This part joins a removable landing leg to the underside of a drone's floor plate.

Datum: the point where the strut's axis meets the plate.
- Strut: 25 mm tube, splayed outward 18 degrees from upright. It must go in at the same depth and the same way round each time.
- The strut has a 10 mm spring button 16 mm below its top end, facing along the skid. Its tip stands 15.6 mm from the strut's axis, and a thumb must reach it.
- Play must be taken out after fitting. A hexagon key is allowed.
- Plate: four M4 screws from above at 17 mm either way along the skid and 10 mm either way across it. They reach 7.5 mm below the plate.
- Hard landing: 160 N upward at the skid, 374 mm down the strut.
- Outdoors, -20 to 40 °C. 80 a year.

The landing load acts 116 mm outboard and pries the foot about its outer edge: 160 N x 98 mm / 28 mm = 560 N on the two inner screws. At 280 N each, M4 threads in 6061 hold easily. The thinnest part of the foot that they pass is 8.3 mm, so all 7.5 mm of screw engages.

The socket is milled from solid. Its foot is a wedge of 18 degrees, so the screws stand square to the plate while the bore follows the strut. The strut enters 38 mm, up to a 2 mm ledge. The bore is 25.1 mm in a 30 mm boss.

That 0.1 mm of play would rattle, so the mouth is slit with a saw and closed by one M3 pinch screw in a lug. The button snaps into a 10 mm hole, which sets depth and direction. A 20 mm dish thins the wall there to 0.8 mm, so the button stands 2.2 mm proud for the thumb.

The model, in CadQuery:

```python
"""Leg socket. Origin where the strut's axis meets the lower plate, z up the strut; the foot is a wedge of the splay."""

import math
import cadquery as cq

CLEAR = {2: 2.4, 3: 3.4, 4: 4.5}
TUBE_PLAY = 0.1
LEAD_IN = 0.5
INNER_R = 5.2  # inside corners of milled outlines
LUG_W, LUG_REACH, PINCH_AT = 12, 23.5, 19.6  # pinch lug: width, reach from the strut's axis, place of its screw
SLIT_W, SAW_D, SAW_AT, SAW_IN = 1.2, 40, 30, 5.5  # its slit


def four(x, y):
    """The corners of a centred rectangle."""
    return [(x, -y), (-x, -y), (-x, y), (x, y)]


SPLAY = 18
STRUT_D = 25
LEG_BOSS_D, LEG_MOUTH = 30, 46
LEG_FOOT_W, LEG_FOOT_OUT, LEG_FOOT_R, LEG_SHOULDER, LEG_SEAT, LEG_WAY_D = 44, 17, 5, 11, 8, 21
LEG_SCREWS = four(17, 10)
LEG_PINCH = 41
BUTTON_AT = 24
BUTTON_HOLE = 10
DISH_W, DISH_WALL = 20, 0.8  # finger room round the button
DISH_X = (STRUT_D + TUBE_PLAY) / 2 + DISH_WALL


def clamp(d, z, height):
    """A round socket with its pinch lug toward y, from the level z up."""
    corner_y = math.sqrt((d / 2) ** 2 - (LUG_W / 2) ** 2)
    lug = (
        cq.Workplane("XY", origin=(0, LUG_REACH / 2, z))
        .rect(LUG_W, LUG_REACH)
        .extrude(height)
    )
    return (
        cq.Workplane("XY", origin=(0, 0, z))
        .circle(d / 2)
        .extrude(height)
        .union(lug)
        .edges("|Z")
        .edges(cq.selectors.BoxSelector((-LUG_W, corner_y - 1, z), (LUG_W, corner_y + 1, z + height)))
        .fillet(INNER_R)
    )


splay = math.radians(SPLAY)
PLATE_IN_LEG = cq.Plane(origin=(0, 0, 0), xDir=(1, 0, 0), normal=(0, -math.sin(splay), math.cos(splay)))

r = (STRUT_D + TUBE_PLAY) / 2

# foot, cut off along the plate
socket = (
    cq.Workplane("XY")
    .box(LEG_FOOT_W, LUG_REACH + LEG_FOOT_OUT, 2 * LEG_SHOULDER)
    .edges("|Z")
    .fillet(LEG_FOOT_R)
    .translate((0, (LUG_REACH - LEG_FOOT_OUT) / 2, 0))
    .cut(cq.Workplane(PLATE_IN_LEG).rect(2 * LEG_FOOT_W, 2 * LEG_FOOT_W).extrude(2 * LEG_SHOULDER))
)
socket = socket.union(clamp(LEG_BOSS_D, -LEG_MOUTH, LEG_MOUTH - LEG_SHOULDER))

# strut's bore and the way through the foot
bore = (
    cq.Workplane("XZ")
    .polyline([(0, -LEG_MOUTH), (r + LEAD_IN, -LEG_MOUTH), (r, LEAD_IN - LEG_MOUTH), (r, -LEG_SEAT), (0, -LEG_SEAT)])
    .close()
    .revolve(360, (0, 0), (0, 1))
)
passage = cq.Workplane("XY", origin=(0, 0, -LEG_SEAT)).circle(LEG_WAY_D / 2).extrude(2 * LEG_SHOULDER)
socket = socket.cut(bore).cut(passage)

# plate screws
for x, y in LEG_SCREWS:
    depth = 1 + LEG_SHOULDER + LEG_SEAT / 2 + y * math.sin(splay)
    socket = socket.cut(
        cq.Workplane(PLATE_IN_LEG).workplane(offset=1).center(x, y).circle(4 / 2).extrude(-depth)
    )

# saw cut through the pinch lug
slit = (
    cq.Workplane(cq.Plane(origin=(0, 0, -LEG_MOUTH), xDir=(0, 0, 1), normal=(-1, 0, 0)))
    .center(SAW_IN - SAW_D / 2, SAW_AT)
    .slot2D(2 * SAW_D, SAW_D)
    .extrude(SLIT_W / 2, both=True)
)
socket = socket.cut(slit)

# pinch screw: clearance on one side, thread on the other
pinch = cq.Workplane("YZ", origin=(0, PINCH_AT, -LEG_PINCH))
socket = socket.cut(pinch.circle(CLEAR[3] / 2).extrude(LUG_W / 2, combine=False))
socket = socket.cut(
    cq.Workplane("YZ", origin=(0, PINCH_AT, -LEG_PINCH)).circle(3 / 2).extrude(-LUG_W / 2)
)

# button and its dish
socket = socket.cut(
    cq.Workplane("YZ", origin=(0, 0, -BUTTON_AT)).circle(BUTTON_HOLE / 2).extrude(LEG_BOSS_D)
)
socket = socket.cut(
    cq.Workplane("YZ", origin=(DISH_X, 0, -BUTTON_AT)).circle(DISH_W / 2).extrude(LEG_BOSS_D)
)

result = socket
```
